We need 40 of these a year: the piece that joins a wheel drive to the welded steel frame of a small trolley. Datum: the wheel's axle line and the trolley's centre plane.

Above it lie a rail, 25.4 mm wide, centred 184 mm out at the axle and spreading 4.5° to the rear, and a cross tube that starts 34 mm behind the axle. Both have their undersides at one height. Below it come two bracket feet, 90 mm long fore and aft, covering 128 to 162 and 169 to 203 mm out. Each foot is 3 mm thick, bends down into its bracket over its outermost 6 mm, and is held by two M6 × 10 screws from below, 35 mm before and behind the axle, at 142 and 183 mm out.

A sill puts 1,800 N upward and 750 N rearward on the wheel, 256 mm out. Room ends 48 mm behind the axle and 225 mm out. Weight matters.

The screws set the thickness. After a 3 mm foot, an M6 × 10 screw reaches 7 mm further, and some of the holes lie right under the rail and the cross tube. In 7.94 mm plate the screw ends 1 mm short of them; in 6.35 mm plate it would strike the tube before it clamped.

The wheel's upward load tips the drive about the edge of the outer foot's flat, 197 mm out, where its bend begins. That is 1,800 × 59 mm = 106 N·m, or, over 55 mm, about 970 N in each inner screw, which 7 mm of M6 thread in S235 carries easily. S235 also welds readily to the tubes.

The outline is 82 × 92 mm, so both feet lie fully on it. A window of 60 × 48 mm takes out about 175 g and leaves 8 mm of steel between itself and each thread. The plate is laser-cut, then tapped.

The model, in CadQuery:

```python
"""Drive pad, drawn about its own middle, which lies over the axle line, 165 mm out from the trolley's centre plane.

x points outward, and the underside is z = 0.
"""

import cadquery as cq

SIDES = (-1, 1)  # before and behind the axle
PAD_T, PAD_X, PAD_WINDOW = 7.94, (124, 206), (60, 48)
DRIVE_X = 203
STEEL_T = 3.04
BRACKET_W = 90
BRACKET_BOLT_IN = 20
BRACKET_BOLT_Y = 35
LANTERN_L = 38
INNER_BRACKET = -STEEL_T - LANTERN_L
PAD_MIDDLE = (PAD_X[0] + PAD_X[1]) / 2
PAD_TAPS = [(DRIVE_X + at - BRACKET_BOLT_IN - PAD_MIDDLE, way * BRACKET_BOLT_Y) for at in (0, INNER_BRACKET) for way in SIDES]

window = cq.Workplane("XY").rect(*PAD_WINDOW).extrude(PAD_T).edges("|Z").fillet(8)

pad = (
    cq.Workplane("XY")
    .rect(PAD_X[1] - PAD_X[0], BRACKET_W + 2)
    .extrude(PAD_T)
    .edges("|Z")
    .fillet(6)
    .cut(window)
    .faces(">Z")
    .workplane(origin=(0, 0, 0))
    .pushPoints(PAD_TAPS)
    .hole(6)
)

result = pad
```
